- Carries a live 24 kV, 630 A conductor through a tank wall and insulates it; 30,000 a year.
- Datum: x = 0 at the tank's outer face, positive outward.
- Tank: 60 mm hole, four M12 bolts on a 100 mm circle, sealed by a 68 × 3 O-ring. At most 5 mm may stand behind the face.
- Outside: type C cone, 56 to 46 mm over 90, tip at x = 143; collar 70 mm. A rubber cuff covers the collar's last 12 mm.
- Behind: an insulated stem, tapering from 46 mm at x = -3 to 36 at x = 52.
- Cast in: a grooved 30 mm copper rod, x = 50.5 to 144.5, knurled from x = 132.5 to 142.5. Also an earthed ring, about 54 mm inside and 63 outside at its thickest, x = 3 to 46, whose terminal arm ends 65 mm from the axis at x = 11.
- Sees 125 kV impulse, damp, and 50 Nm on the rod's thread.

The resin must fill every gap round the two metal pieces and leave a smooth sealing cone. I cast filled epoxy under pressure round both. One slide forms the whole cone, so no seam crosses it.

The flange is 124 × 20 mm. Its 13.5 mm bolt holes leave 5.25 mm to the rim and 4.75 mm to the O-ring groove. That groove is 2.3 mm deep, so the flat tank face squeezes the 3 mm cord by 23%. A 59.5 mm spigot, 3 mm long, centres the flange in the tank's hole.

The collar is 33 mm long. The cuff leaves 21 mm of it bare, over the earthed ring, with at least 3.5 mm of resin on top. The rod stands 1.5 mm proud at both ends, so contacts bear on copper and not on epoxy. Its groove fills with resin and locks it lengthwise. Its knurl, not drawn here, stops it turning: 50 Nm at 15 mm radius, over 10 mm of knurl, shears the resin at about 3.5 MPa, and filled epoxy bears tens.

Two pads on the rim, 0.5 mm proud, are the dressed gate and vent.

CAD program (build123d, mm):

```python
"""Bushing."""

from build123d import *

CONE_TIP_D, CONE_FOOT_D, CONE_L, COLLAR_D = 46, 56, 90, 70
PALM_T = 16
ROD_D = 30
ROD_PROUD = 1.5
EDGE = 0.5
KEY_W, KEY_RAMP, KEY_DEPTH, KEY_R, ROD_KEY = 10, 3, 1.5, 6, 42
CONTACT_X = -PALM_T / 2
TIP_X = CONTACT_X - ROD_PROUD
FOOT_X = TIP_X - CONE_L
FLANGE_D, FLANGE_T, COLLAR_L = 124, 20, 33
BOLT_CIRCLE, BOLT_HOLE = 100, 13.5
PAD_L, PAD_W, PAD_H = 15, 8, 0.5
FLANGE_X = FOOT_X - COLLAR_L
BACK_X = FLANGE_X - FLANGE_T
WELL_MOUTH_D, WELL_FLOOR_D, WELL_L = 46, 36, 55
SPIGOT_D, SPIGOT_L = 59.5, 3  # centres the flange in a tank hole of 60
GLAND_D = 69
GLAND_W = 4
GLAND_DEPTH = 2.3
TERMINAL_X = WELL_L - SPIGOT_L - ROD_PROUD  # from the back of the flange
ROD_L = CONTACT_X - BACK_X - TERMINAL_X
SLEEVE_D, SLEEVE_T, SLEEVE_FROM, SLEEVE_TO, SLEEVE_DRAFT = 59, 3, 3, 46, 0.6
ARM_X, ARM_T, ARM_W, ARM_PROUD, BOSS_D, BOSS_L = 11, 5, 14, 3, 10, 26
ARM_END = FLANGE_D / 2 + ARM_PROUD
ARM_AXIS = Axis((ARM_X, 0, 0), (0, 1, 0))


def section(*corners, plane=Plane.XZ):
    """A half section to revolve. Each corner is (along the axis, radius), with its rounding as a third."""
    with BuildSketch() as half:
        with BuildLine():
            Polyline([c[:2] for c in corners], close=True)
        make_face()
        for along, radius, *rounding in corners:
            if rounding:
                fillet(half.vertices().sort_by_distance((along, radius))[0], rounding[0])
    return plane * half.face()


def key_groove(at):
    """Corners of a shallow, fully blended groove that locks cast-in metal along its axis."""
    r, root = ROD_D / 2, ROD_D / 2 - KEY_DEPTH
    return [(at, r, KEY_R), (at + KEY_RAMP, root, KEY_R), (at + KEY_W - KEY_RAMP, root, KEY_R), (at + KEY_W, r, KEY_R)]


def rod_outline():
    r = ROD_D / 2
    return [(0, 0), (0, r, ROD_PROUD), *key_groove(ROD_L - ROD_KEY - KEY_W), (ROD_L - EDGE, r), (ROD_L, r - EDGE), (ROD_L, 0)]


def sleeve_casting():
    """A ring with round ends, and the arm by which the bushing's mould holds it."""
    inside, outside, nose = (SLEEVE_D - SLEEVE_T) / 2, (SLEEVE_D + SLEEVE_T) / 2, SLEEVE_T / 2 - 0.1
    with BuildPart() as casting:
        revolve(section((SLEEVE_FROM, inside, nose), (ARM_X, inside - 2 * SLEEVE_DRAFT), (SLEEVE_TO, inside, nose),
                        (SLEEVE_TO, outside, nose), (ARM_X, outside + SLEEVE_DRAFT), (SLEEVE_FROM, outside, nose)), Axis.X)
        with BuildSketch(Plane.XZ.offset(-ARM_END)):
            with Locations((ARM_X, 0)):
                SlotOverall(ARM_W, ARM_T, rotation=90)
        extrude(amount=ARM_END - SLEEVE_D / 2)
        fillet(casting.edges(Select.NEW), 1)
        revolve(Pos(ARM_X, ARM_END) * Rot(0, 0, -90) * section((0, 0), (0, BOSS_D / 2), (BOSS_L, BOSS_D / 2, 4), (BOSS_L, 0)), ARM_AXIS)
    return casting.part


foot, gland, floor = FLANGE_T + COLLAR_L, GLAND_D / 2, WELL_L - SPIGOT_L
with BuildPart() as bushing:
    revolve(section((floor, 0), (floor, WELL_FLOOR_D / 2, 2), (-SPIGOT_L, WELL_MOUTH_D / 2, 2), (-SPIGOT_L, SPIGOT_D / 2, 1), (0, SPIGOT_D / 2),
                    (0, gland), (GLAND_DEPTH, gland), (GLAND_DEPTH, gland + GLAND_W), (0, gland + GLAND_W),
                    (0, FLANGE_D / 2, 1), (FLANGE_T, FLANGE_D / 2, 1), (FLANGE_T, COLLAR_D / 2, 1), (foot, COLLAR_D / 2, 1.5),
                    (foot, CONE_FOOT_D / 2, 1), (foot + CONE_L, CONE_TIP_D / 2, 2), (foot + CONE_L, 0)), Axis.X)
    with BuildSketch(Plane.YZ.offset(1)):  # dressed gate and vent pads
        with PolarLocations(FLANGE_D / 2, 2, 90):
            Rectangle(2 * PAD_H, PAD_W)
    extrude(amount=PAD_L)
    with BuildSketch(Plane.YZ):
        with PolarLocations(BOLT_CIRCLE / 2, 4, 45):
            Circle(BOLT_HOLE / 2)
    extrude(amount=FLANGE_T, mode=Mode.SUBTRACT)
    revolve(Pos(TERMINAL_X) * section(*rod_outline()), Axis.X, mode=Mode.SUBTRACT)
    add(sleeve_casting(), mode=Mode.SUBTRACT)

result = bushing.part
```
